The deck of a lifting robot rises by 100 mm on four upright guides. Design the guide itself; the ball bushes that run on it are bought, for a 20 mm shaft.

Zero is the top of an 8 mm aluminium base plate. The plate has a pocket there, 20.1 mm wide and 3 mm deep, with a 9 mm hole through its floor. A socket with a 20.02 mm bore supports the guide up to 32 mm. The bush is 80 mm long, and its lower end travels between 35 and 135 mm. A stop ring has to be fixed on top with its lower face at 218 mm. The lowered deck lies at 244 mm.

Braking pushes sideways with about 100 N on each guide, at 175 mm. If a limit sensor fails, the lift pushes the stop ring up with 1.5 kN. Yearly quantity 1,600.

Balls would dent a soft shaft, so this is a length of hardened 20 mm shafting with its ground surface left as bought.

It is 224 mm long: 3 mm stand in the base's pocket, and it ends at 221 mm, so that it reaches 3 mm into the stop ring and centres it. The ring and its screw still fit under the lowered deck.

Only the skin is hard. The core can be tapped, and both ends get an M8 thread, 18 mm deep. One screw from below holds the shaft to the base, and one from above holds the ring against 1.5 kN. No cross hole or groove disturbs the running surface. Chamfers of 1 mm protect the bush's seals.

At 100 N, 143 mm above the socket, the shaft bends by about 0.06 mm.

The part in FreeCAD (millimetres):

```python
"""Guide shaft. Its lower end is at z = 0 here, 3 mm below the top of the base plate."""

import FreeCAD as App
import Part
from FreeCAD import Vector

STROKE = 100
BASE_Z = 94
BASE_T = 8
BASE_TOP = BASE_Z + BASE_T
SHAFT_D = 20
SHAFT_SINK = 3
BUFFER_T = 3
BALL_BUSH_FLANGE = 8
CARRIAGE_Z = 204
CARRIAGE_T = 6
CARRIAGE_TOP = CARRIAGE_Z + CARRIAGE_T
FACING = 1
BUSH_SEAT_Z = CARRIAGE_TOP - FACING
COLLAR_Z = BUSH_SEAT_Z + BALL_BUSH_FLANGE + STROKE + BUFFER_T
SHAFT_TOP = COLLAR_Z + SHAFT_SINK
PITCH = {3: 0.5, 4: 0.7, 5: 0.8, 6: 1, 8: 1.25}
TAP_DEPTH = {"standoff": 18, "arm": 16, "spring guide": 11, "bump post": 14, "stud foot": 11, "stud head": 13, "shaft": 18, "post": 16}


def hole(shape, z, d, depth):
    """Round hole on the axis of the shape, that deep on both sides of the height z."""
    return shape.cut(Part.makeCylinder(d / 2, 2 * depth, Vector(0, 0, z - depth)))


def tapped(shape, z, size, depth):
    """Blind tapped hole; the core hole goes three pitches deeper."""
    shape = hole(shape, z, size, depth)
    return hole(shape, z, round(size - PITCH[size] + 0.01, 1), depth + 3 * PITCH[size])


SHAFT_L = SHAFT_TOP - BASE_TOP + SHAFT_SINK

shaft = Part.makeCylinder(SHAFT_D / 2, SHAFT_L)
shaft = shaft.makeChamfer(1, [e for e in shaft.Edges if isinstance(e.Curve, Part.Circle)])
for z in (0, SHAFT_L):
    shaft = tapped(shaft, z, 8, TAP_DEPTH["shaft"])

result = shaft
Part.show(result)
```
